Fitters tighten this screw to 20 N m with a hexagon key from the front, to clamp a bare cable in a switch terminal. It runs in an M12 x 1.75 thread through an aluminium roof 19 mm thick. When backed off fully, its shoulder is level with the roof's underside, and a plastic cover lies 31.5 mm in front of that plane. From there it must advance 20.4 mm and still hold. Its inner end carries a loose steel pad, 3 mm thick, with a 6.3 mm hole countersunk to 9.3 mm on the far side; the screw must turn in the pad, push it and pull it back. Nothing may stand out of the pad's far face. At six per switch, 120,000 are used yearly.

A head would strike the roof before the screw had advanced far enough, so this is a headless M12 screw, 30 mm long. Backed off, it stops 1.5 mm behind the cover. Advanced 20.4 mm, it still has 9.6 mm in the thread, and more on any real cable.

The hexagon socket is 6 mm across flats and 8 mm deep. At the other end the full 12 mm diameter forms a flat shoulder that pushes the pad, and a 6 mm pin passes through the hole. The pin's end is spun out to 8.4 mm and pulls the pad back. It is 2.8 mm long, so it stays 0.2 mm inside the 3 mm pad.

Cold heading forms pin and socket together in C10C steel, and the thread is rolled. The screw is case hardened for the key and the rubbing shoulder, but the pin is kept soft so that it can be spun over.

The part in CadQuery (millimetres):

```python
"""Clamp screw."""

import math

import cadquery as cq

CLAMP_D = 12
CLAMP_L = 30
KEY_AF = 6
KEY_DEEP = 8
TIP_D = 6
TIP_L = 2.8
TIP_HEAD = 8.4

screw = (
    cq.Workplane("XZ")
    .polyline([
        (0, -TIP_L),
        (TIP_HEAD / 2, -TIP_L),
        (TIP_D / 2, (TIP_HEAD - TIP_D) / 2 - TIP_L),
        (TIP_D / 2, 0),
        (CLAMP_D / 2, 0),
        (CLAMP_D / 2, CLAMP_L),
        (0, CLAMP_L),
    ])
    .close()
    .revolve(360, (0, 0, 0), (0, 1, 0))
)
key = (
    cq.Workplane("XY", origin=(0, 0, CLAMP_L))
    .polygon(6, KEY_AF / math.cos(math.pi / 6))
    .extrude(-KEY_DEEP)
)

result = screw.cut(key)
```
